Three silvered copper rods, 21.8 mm in diameter, carry the moving contacts of a sealed SF6 switch. Each slides 56 mm through an epoxy base made by pressure gelation. Design the bearing for one rod.

The base gives it a length of 15 mm, in a boss that narrows to 35.6 mm across; leave at least 3 mm of resin all round. One end is flush with the floor of a cylinder in which a piston compresses gas, to blow out the arc through a 254 mm² throat. Little of that gas may leak along the rod.

At the end of the throw each rod is stopped with up to 400 N m / 0.087 m / 3 = 1.5 kN, by a pin that pushes at 20° to its travel: 0.55 kN sideways. The piston is then 51 mm from the bearing's middle and 129 mm from the pin, so the bearing takes 0.55 x 129 / 51 = 1.4 kN.

It must last 1,000 close-open cycles at -40 to 50 °C and can never be greased again. Yearly need: 2,400.

A bearing that is never greased again should run dry, so it is PTFE. PTFE cannot be injection moulded like common plastics, so the bush is turned from sintered rod.

Resin does not bond to PTFE, and a plain sleeve could slide out. The bush is therefore a spool that the base is cast round: two flanges, 29 mm across and 3 mm thick, with a 26 mm waist between them. The resin fills the waist and locks the bush lengthwise. At 29 mm it also leaves the boss its 3 mm of resin.

The 22 mm bore has 0.1 mm of room round the rod. This gap is 7 mm² in area, under 3% of the throat, so little of the blast is lost.

A bore turned to 22 mm before casting would not keep that room. The resin sets at about 140 °C and presses the bush onto the mould's core. As it cools, PTFE shrinks by some 1.5%, which can take 0.3 mm off the bore, and the rod has only 0.2 mm of play. So the bush is turned with a 21 mm bore, and bored to 22 mm in the cooled base. The base's designer is asked for a mould core to suit the 21 mm, and for the boring. From 20 down to -40 °C the bore then closes by about 0.18 mm and the rod shrinks by 0.02 mm. That leaves 0.04 mm of play, so the bore may not come out under 22 mm.

The bore runs the full 15 mm. At the stop it sees up to 1,400 / (22 x 15) = 4.2 MPa on average. That is much for PTFE, even for a moment, so its wear is to be tested.

The part in CadQuery (millimetres):

```python
"""Rod bush. A spool that is cast into the base, and held there by both flanges. The bore is drawn as finished in the base: the bush is turned with a bore of 21, and bored out once the resin has cooled."""

import cadquery as cq

ROD_D = 22
GUIDE_BUSH_D = 26
GUIDE_BUSH_L = 15
GUIDE_FLANGE_D = 29
GUIDE_FLANGE_T = 3


def ring(bore, outside, length):
    return cq.Workplane("XY").circle(outside / 2).circle(bore / 2).extrude(length)


groove = ring(GUIDE_BUSH_D, GUIDE_FLANGE_D, GUIDE_BUSH_L - 2 * GUIDE_FLANGE_T).translate((0, 0, GUIDE_FLANGE_T))

bush = ring(ROD_D, GUIDE_FLANGE_D, GUIDE_BUSH_L).cut(groove)

result = bush
```
